- The part takes up the tolerance between a crossed roller bearing and the ring that clamps it, in a robot's wrist.
- Datum: the bearing's front face.
- Bearing: 70 × 86 × 8 mm. The outer ring stands still and is 79 mm inside at its face; the inner ring turns.
- Clamping ring: bore 86 mm, with a shoulder that starts 0.5 mm in front of the bearing and is open inside 81 mm.
- The gap varies from one wrist to the next. The outer ring must be nipped by 0.02 to 0.05 mm.
- Grease on all sides.
- One per robot, 500 robots a year.

Holding the gap by machining alone would mean tolerances of hundredths on several parts in a row. A ring chosen at assembly does it more cheaply: the fitter measures the gap and takes the thickness that gives the nip. This one, 0.5 mm, is the middle of the set.

The outside is 85.6 mm, so it drops into the 86 mm bore without catching. The inside is 81 mm, level with the shoulder's edge and clear of the turning inner ring. That leaves a band 2.3 mm wide, nearly all of it backed by both faces.

It is laser-cut from mild steel sheet, since it carries only even pressure. As cut it is not good enough: such sheet can be some 0.03 mm over or under, as much as the whole range of the nip, and the laser leaves a burr. So the rings are cut from slightly thicker sheet and ground on both faces to steps of 0.01 mm. The nearest step then lies within 0.005 mm of the ideal, which gives a nip of 0.03 to 0.04 mm and leaves 0.01 mm at each end for errors. These come to 0.009 mm at worst: 0.003 mm in each of the two depths whose difference is the gap, and 0.003 mm in the ring, which the fitter checks with a micrometer before it goes in. It is oiled and not plated, because a coating would alter the thickness that it exists to set.

The part in build123d (millimetres):

```python
"""Bearing shim. Chosen so that the nose ring nips the outer ring of the J6 bearing by 0.02 to 0.05."""

import math
from build123d import *

SHIM = 0.5  # the middle one of the thicknesses that are chosen from at assembly
J6_BEARING = (70, 86, 8)


def sin(angle):
    return math.sin(math.radians(angle))


def cos(angle):
    return math.cos(math.radians(angle))


def facing(way, x=0.0, y=0.0, z=0.0):
    """The plane through a point that looks along "+X", "-Y" and so on."""
    normal = [float(way[0] + "1") * (way[1] == axis) for axis in "XYZ"]
    return Plane((x, y, z), (0, 1, 0) if way[1] == "X" else (1, 0, 0), normal)


def spots(face, places):
    return [Plane(face.from_local_coords((u, v, 0)), face.x_dir, face.z_dir) for u, v in places]


def circle(face, diameter, count, start=0.0):
    return spots(face, [(diameter / 2 * cos(start + 360 * k / count), diameter / 2 * sin(start + 360 * k / count)) for k in range(count)])


TOP = facing("+Z")


def places(planes):
    return [(plane.origin.X, plane.origin.Y) for plane in planes]


def pierce(points, d):
    """Round holes in the sketch that is being built."""
    add([Pos(*point) * Face(Wire.make_circle(d / 2)) for point in points], mode=Mode.SUBTRACT)


def flat_ring(d, eye, thickness, *rows):
    """A round flat piece; each row of holes is (circle, count, hole, first angle)."""
    with BuildPart() as ring:
        with BuildSketch():
            Circle(d / 2)
            for bolts, count, hole, start in rows:
                pierce(places(circle(TOP, bolts, count, start)), hole)
            if eye:
                Circle(eye / 2, mode=Mode.SUBTRACT)
        extrude(amount=thickness)
    return ring.part


result = flat_ring(J6_BEARING[1] - 0.4, J6_BEARING[1] - 5, SHIM)
```
